- Job: the dark, glossy face of a small toy robot, with two lit eyes.
- Datum: centre of the egg-shaped head; x sideways, y to the back, z up. The head's half axes are 23.4 (x), 14.8 (y) and 17.0 mm (z).
- Seat: an oval recess in the front of the head, 34.8 x 18.4 mm, centred at z 1.2 and 1.45 mm deep.
- Eyes: 3.0 mm lamps at x ±10.3, z −0.1, pointing forward, with their tips at y −13.4.
- Two holes, 3.7 mm, run through the recess at x ±5.2, z −2.1, and on through 5.7 mm bosses behind it, which end at y −8.2. On these bosses lies a circuit board 0.8 mm thick, front face at y −8.2, with a 2.0 mm hole on each axis.
- The part should also hold that board.
- Load: the 52.5 g toy falls 0.85 m on its face.
- Indoor use; 200,000 a year.

The face must look like one piece with the head, so no fastener may show from the front. The visor is injection moulded in ABS from a polished cavity, which gives the gloss without paint.

Its outside follows the head's egg, 0.05 mm inside it, and the shell is about 1.35 mm thick. The oval is 34.6 x 18.2 mm, which leaves 0.1 mm all round in the recess.

Two studs, 3.5 mm at their ends, pass through the holes in the head and stop at y −8.4, 0.2 mm short of the board's front face. Each has a 1.35 mm pilot, 4.6 mm deep, for a 1.7 x 5 screw from behind. The screw takes 4.0 mm of it after the board and the gap, so one pair of screws clamps visor, head and board. Studs that reached the board would leave the head loose: they would meet it while the visor's back is still 0.05 mm off the floor of the recess, and visor and board could rattle by that much. With the gap, the screws draw the visor back onto that floor, which sets its face 0.1 mm inside the egg, and 0.15 mm stays free between studs and board. About 1.3 mm of plastic stays in front of each pilot.

The eye holes are 3.2 mm, 0.1 mm clear round the lamps, whose tips come out about flush.

The part in CadQuery (millimetres):

```python
"""Visor, drawn in its place on the robot: z counts from the ground, and the centre of the head lies at z = 70."""

from math import radians, sqrt, tan
import cadquery as cq

HEAD_X, HEAD_Y, HEAD_H, HEAD_Z = 23.4, 14.8, 17.0, 70.0
VISOR_W, VISOR_H, VISOR_Z, VISOR_T = 34.6, 18.2, 71.2, 1.4
EYE_X, EYE_Z, EYE_D = 10.3, 69.9, 3.2
SMALL_PILOT = 1.35
EYE_BOARD_Y = -8.2
EYE_SCREWS = [(5.2, -2.0), (-5.2, -2.0)]
VISOR_BOSS_D = 3.6
EYE_PILOT_L = 4.8  # counted from the board's front face
STUD_GAP = 0.2  # the studs end short of the board, so that the screws clamp the head as well
SIDES = (1, -1)  # the robot's left, its right


def peg(x, z, y0, y1, d, draft=0.0):
    """A round boss or core pin along y: d at y0, growing by its draft toward y1."""
    plane, length = cq.Plane((x, y0, z), (0, 0, 1), (0, y1 - y0, 0)), abs(y1 - y0)
    if not draft:
        return cq.Workplane(plane).circle(d / 2).extrude(length)
    cone = cq.Solid.makeCone(d / 2, d / 2 + length * tan(radians(draft)), length)
    return cq.Workplane(obj=cone.moved(cq.Location(plane)))


def dome(inset):
    """The egg of the head, its half axes shortened by inset."""
    a, b, c = HEAD_X - inset, HEAD_Y - inset, HEAD_H - inset
    # a ball with flat ends, stretched from side to side and squeezed from front to back
    end = c * (a - 1.4) / a
    rim = sqrt(c**2 - end**2)
    ball = (
        cq.Workplane("XY")
        .moveTo(-end, 0)
        .lineTo(-end, rim)
        .threePointArc((0, c), (end, rim))
        .lineTo(end, 0)
        .close()
        .revolve(360, (0, 0, 0), (1, 0, 0))
    )
    stretch = cq.Matrix([[a / c, 0, 0, 0], [0, b / c, 0, 0], [0, 0, 1, HEAD_Z]])
    return cq.Workplane(obj=ball.val().transformGeometry(stretch))


# all in front of the face, down to the visor's depth under it, within the oval of the visor
visor = (
    cq.Workplane("XZ", origin=(0, -4, VISOR_Z))
    .ellipse(VISOR_W / 2, VISOR_H / 2)
    .extrude(14)
    .cut(dome(VISOR_T))
)

for x, z in EYE_SCREWS:
    visor = visor.union(peg(x, EYE_Z + z, EYE_BOARD_Y - STUD_GAP, -13.4, VISOR_BOSS_D - 0.1, 0.55))

visor = visor.intersect(dome(0.05))

for x, z in EYE_SCREWS:
    visor = visor.cut(peg(x, EYE_Z + z, -7, EYE_BOARD_Y - EYE_PILOT_L, SMALL_PILOT))
for side in SIDES:
    visor = visor.cut(peg(side * EYE_X, EYE_Z, -9, -16, EYE_D))

result = visor
```
